This is the pressure housing of a small shutoff valve for clean gas, from vacuum to 8.6 bar at -23 to 93 °C, with a Cv of at least 0.25; 5,000 are needed a year. Heights are from the panel: tubes of 8.6 mm outside and 4.6 mm bore are butt-welded on at 11.4 mm, 16.45 mm either side of the centre, and their loose nuts slide back to 13.45 mm; two 10-32 UNF screws enter 5 mm from below on a 25.4 mm circle at 45° to the flow. From above come a plastic tip with a 30° cone, 4.5 mm wide at 11.8 mm, that lifts 1.3 mm; an 11.4 mm bellows round its stem; and a steel bead of 1 mm radius, crest on a 15.5 mm circle at 33.8 mm, under a 21.5 mm flange 0.7 mm higher that must not land, all pressed down with 16 kN by a 1-20 UNEF nut reaching down to 25.2 mm.

Gas must arrive under the tip and leave above it, though both tubes share one height. I drill 4.1 mm passages at 16° through the tube mouths, one falling to the orifice and one rising to the chamber. The 4.0 mm orifice has 12.6 mm², about what the tip's lift uncovers.

The material is 316L bar, which welds cleanly and has no casting pores. The block is milled; neck, sealing cone and seat are turned in one chucking so that they stay true to each other. The seat is only 4.0 to 4.5 mm wide, so a modest force seals it.

The bead meets a 30° cone on a 16.5 mm circle, which also centres it. The recess floor at 34.4 mm leaves 0.1 mm under the flange before tightening. The 16 kN squeeze the neck between bead and thread, at 57 MPa or less. The 14.5 mm chamber leaves 1.55 mm round the bellows for gas.

CAD program (build123d, mm):

```python
"""Body."""

import math
from build123d import *

EDGE = 0.3  # broken edges
DRILL_POINT = 118
UNF10_D = 4.83
UNF10_DRILL = 4.05
BLOCK_L, BLOCK_W, BLOCK_H, FLOW_Z = 26.9, 28.7, 22.2, 11.4
TUBE_D, TUBE_FILLET = 8.6, 0.5
STUB_L = 3  # to the weld
STUB_X = BLOCK_L / 2 + STUB_L
NECK_D = 25.4
NECK_CHAMFER = 0.9
NECK_TOP_Z = 35.4
NECK_RELIEF_D, NECK_RELIEF_Z, NECK_THREAD_Z = 23.5, 23, 25.6
RECESS_D, RECESS_Z, SEAL_CONE = 21.6, 34.4, 30  # takes the weld ring, whose bead seals on a cone below it
CHAMBER_D, CHAMBER_FILLET, SEAT_Z = 14.5, 1.5, 11.8
ORIFICE_D, ORIFICE_L, SEAT_D, SEAT_CONE = 4, 5, 4.5, 30  # a narrow seat of 3.3 mm2, which beds into the tip
PASSAGE_D, PASSAGE_SLOPE, PASSAGE_L = 4.1, 16, {-1: 17.6, 1: 11}  # inlet and outlet, reamed, in walls of 1.2 or more
MOUNT_CIRCLE, MOUNT_TURN, MOUNT_THREAD_L, MOUNT_DRILL_L = 25.4, 45, 6.4, 8.4
ARROW = [(-6.2, 1.15), (5.1, 1.15), (5.1, 2.15), (7.7, 0), (5.1, -2.15), (5.1, -1.15), (-6.2, -1.15)]
ARROW_Z, ARROW_LINE, ARROW_DEPTH = 14.4, 0.35, 0.1  # the way of the flow, engraved
GLAND_BORE = 4.6
RING_BEAD_D, RING_BEAD_R, RING_BEAD_H = 15.5, 1, 0.7
CRUSH_GAP = 0.1  # 16 kN of the nut sink the bead by 0.03; the flange lands in the recess only if it is overtightened
RING_Z = RECESS_Z + CRUSH_GAP - RING_BEAD_H
SEAL_D = RING_BEAD_D + 2 * RING_BEAD_R * math.sin(math.radians(SEAL_CONE))  # where the bead meets the middle of the body's cone
SEAL_Z = RING_Z + RING_BEAD_R * (1 - math.cos(math.radians(SEAL_CONE)))
SEAL_MOUTH_D = SEAL_D + 2 * (RECESS_Z - SEAL_Z) / math.tan(math.radians(SEAL_CONE))
UP = (Align.CENTER, Align.CENTER, Align.MIN)


def half_section(*corners, mode=Mode.ADD):
    """Half the section of a turned piece, from (diameter, height) pairs."""
    return Polygon(*[(d / 2, z) for d, z in corners], align=None, mode=mode)


def groove(d, z, width):
    """Takes a groove of root diameter d out of a half section, from z upward."""
    with Locations((d / 2, z)):
        Rectangle(d, width, align=Align.MIN, mode=Mode.SUBTRACT)


def rims(*places):
    """The round edges at these (diameter, height) pairs."""
    return [e for e in edges().filter_by(GeomType.CIRCLE) for d, z in places
            if abs(2 * e.radius - d) < 0.001 and abs(e.arc_center.Z - z) < 0.001]


def rise(d, angle):
    """Height of a cone that widens by d, at this angle to the face."""
    return d / 2 * math.tan(math.radians(angle))


def drilled(d, depth):
    """A blind hole with the drill's point, along -z."""
    with BuildPart() as hole:
        with BuildSketch(Plane.XZ):
            half_section((0, 1), (d, 1), (d, -depth), (0, -depth - rise(d, 90 - DRILL_POINT / 2)))
        revolve(axis=Axis.Z)
    return hole.part


def passage_mouth(side):
    """The mouth of the inlet (-1), drilled downward, or of the outlet (1), drilled upward."""
    return Plane((side * STUB_X, 0, FLOW_Z), x_dir=(0, 1, 0), z_dir=Vector(side, 0, 0).rotate(Axis.Y, PASSAGE_SLOPE))


with BuildPart() as body:
    Box(BLOCK_L, BLOCK_W, BLOCK_H, align=UP)
    chamfer(edges(), EDGE)
    with Locations((0, 0, FLOW_Z)):
        Cylinder(TUBE_D / 2, 2 * STUB_X, rotation=(0, 90, 0))
    fillet(edges().filter_by(GeomType.CIRCLE).sort_by_distance((0, 0, FLOW_Z))[:2], TUBE_FILLET)
    with BuildSketch(Plane.XZ):  # threaded neck
        half_section((0, BLOCK_H), (NECK_D, BLOCK_H), (NECK_D, NECK_TOP_Z), (0, NECK_TOP_Z))
        groove(NECK_RELIEF_D, NECK_RELIEF_Z, NECK_THREAD_Z - NECK_RELIEF_Z)
    revolve(axis=Axis.Z)
    chamfer(rims((NECK_D, NECK_TOP_Z)), NECK_CHAMFER)
    with BuildSketch(Plane.XZ):  # recess, sealing cone, bellows chamber and seat
        half_section((0, NECK_TOP_Z), (RECESS_D, NECK_TOP_Z), (RECESS_D, RECESS_Z), (SEAL_MOUTH_D, RECESS_Z),
                     (CHAMBER_D, SEAL_Z - rise(SEAL_D - CHAMBER_D, SEAL_CONE)),
                     (CHAMBER_D, SEAT_Z), (SEAT_D, SEAT_Z), (0, SEAT_Z - rise(SEAT_D, SEAT_CONE)))
    revolve(axis=Axis.Z, mode=Mode.SUBTRACT)
    fillet(rims((CHAMBER_D, SEAT_Z)), CHAMBER_FILLET)
    with Locations((0, 0, SEAT_Z)):
        add(drilled(ORIFICE_D, ORIFICE_L), mode=Mode.SUBTRACT)
    for side, length in PASSAGE_L.items():
        with Locations(passage_mouth(side)):
            add(drilled(PASSAGE_D, length), mode=Mode.SUBTRACT)
        with Locations(Plane((side * STUB_X, 0, FLOW_Z), z_dir=(-side, 0, 0))):
            Cone(GLAND_BORE / 2, 0, GLAND_BORE / 2, align=UP, mode=Mode.SUBTRACT)  # blends into the gland's bore
    with PolarLocations(MOUNT_CIRCLE / 2, 2, MOUNT_TURN):
        Hole(UNF10_D / 2, MOUNT_THREAD_L)
        add(drilled(UNF10_DRILL, MOUNT_DRILL_L), rotation=(180, 0, 0), mode=Mode.SUBTRACT)
    with BuildSketch(Plane((0, -BLOCK_W / 2, ARROW_Z), x_dir=(1, 0, 0), z_dir=(0, -1, 0))):
        arrow = Polygon(*ARROW, align=None, mode=Mode.PRIVATE)
        add(offset(arrow, ARROW_LINE / 2, mode=Mode.PRIVATE))
        add(offset(arrow, -ARROW_LINE / 2, mode=Mode.PRIVATE), mode=Mode.SUBTRACT)
    extrude(amount=-ARROW_DEPTH, mode=Mode.SUBTRACT)

result = body.part
```
